A wall printer's trolley rolls on a track of two sections, and this member is one side of the first section, where the trolley also parks for transport. Measured from its outer end, the parked trolley stands from 10 to 360 mm and its folded mast overhangs to 430 mm; castors with M8 stems support the member at 45 and 430 mm, 40 mm square cross members with an M8 thread in each end meet its inner side flush with both its ends, and an 8 mm pin stands 15 mm out of the next section on the centreline. Two rollers carry up to 260 N together along its top, 2 to 9 mm in from the outer edge, while wheels of 24 mm diameter with a 90° V rim run along its outer side; 600 a year are needed, for indoor use.

Wheels, castor nuts and cross-member screws all want a groove along the whole length. A 40 × 40 mm slotted profile in 6063-T6 has one on every side, so the piece is only sawn, drilled, reamed and anodised. The slot's lips flare at 45° from 8.2 to 12 mm and guide the V rims. Beside the top slot, a 14 mm land takes the rollers.

A length of 500 mm leaves 70 mm beyond the folded mast. With 260 N midway between the castors, the rail bends 260 × 385³ / (48 × 69,500 × 103,000) = 0.04 mm.

The heads of the cross members' screws sit inside the inner slot. Holes of 6.5 mm, 20 mm from each end, let a 5 mm key through to them. At the joint the core is reamed to 8.03 mm, 16 mm deep, with a countersunk mouth, so the pin slides in by hand. Masking keeps the anodising out of that bore.

The model, in FreeCAD:

```python
"""Base rail."""

import math
import FreeCAD as App
import Part
from FreeCAD import Vector

X = Vector(1, 0, 0)
Y = Vector(0, 1, 0)
DRILL_POINT = 118
PROFILE, PROFILE_R, CORE_D = 40, 1.5, 6.8
HALF = PROFILE / 2
SLOT, SLOT_MOUTH, SLOT_LIP, SLOT_ROOM, SLOT_DEPTH, SLOT_FLOOR = 8.2, 12, 4.3, 20, 12.5, 11.4
CORNER_VOID, CORNER_VOID_AT = 6, 15
BASE_L = 500
BASE_RUNGS = (HALF, BASE_L - HALF)
KEY_HOLE_D = 6.5
DOWEL_D = 8
DOWEL_L = 30
DOWEL_FIT = 0.03


def profile_points():
    """The outline of the slotted profile."""
    shoulder = SLOT_DEPTH - (SLOT_ROOM - SLOT_FLOOR) / 2
    flank = [(SLOT_MOUTH / 2, 0), (SLOT / 2, (SLOT_MOUTH - SLOT) / 2), (SLOT / 2, SLOT_LIP), (SLOT_ROOM / 2, SLOT_LIP), (SLOT_ROOM / 2, shoulder), (SLOT_FLOOR / 2, SLOT_DEPTH)]
    side, points = [(HALF, HALF), *((w, HALF - d) for w, d in flank), *((-w, HALF - d) for w, d in flank[::-1])], []
    for _ in range(4):
        points += side
        side = [(-v, u) for u, v in side]
    return points


def profile_bar(length):
    """The slotted profile along X, with its corner voids and its core."""
    points = [Vector(0, y, z) for y, z in profile_points()]
    bar = Part.Face(Part.makePolygon(points + points[:1])).extrude(X * length)
    corners = [e for e in bar.Edges if abs(e.CenterOfMass.y) + abs(e.CenterOfMass.z) > 2 * HALF - 0.01]
    bar = bar.makeFillet(PROFILE_R, corners)
    for y in (-CORNER_VOID_AT, CORNER_VOID_AT):
        for z in (-CORNER_VOID_AT, CORNER_VOID_AT):
            corner = Vector(0, y - CORNER_VOID / 2, z - CORNER_VOID / 2)
            bar = bar.cut(Part.makeBox(length, CORNER_VOID, CORNER_VOID, corner))
    return bar.cut(Part.makeCylinder(CORE_D / 2, length, Vector(0, 0, 0), X))


def rail_holes(rungs, end, way, fit):
    """Key holes for the rungs' screws, and the dowel's reamed seat in the core."""
    at = Vector(end, 0, 0)
    drill_r = (DOWEL_D - 0.2) / 2
    depth = DOWEL_L / 2 + 1
    sink_r = (DOWEL_D + 1.2) / 2
    return [
        *(Part.makeCylinder(KEY_HOLE_D / 2, PROFILE, Vector(x, -HALF, 0), Y) for x in rungs),
        Part.makeCylinder((DOWEL_D + fit) / 2, depth, at, way),
        Part.makeCone(sink_r, 0, sink_r, at, way),
        Part.makeCone(drill_r, 0, drill_r / math.tan(math.radians(DRILL_POINT / 2)), at + way * depth, way),
    ]


length = BASE_L
holes = rail_holes(BASE_RUNGS, BASE_L, X * -1, DOWEL_FIT)

part = profile_bar(length)
for hole in holes:
    part = part.cut(hole)

result = part
Part.show(result)
```
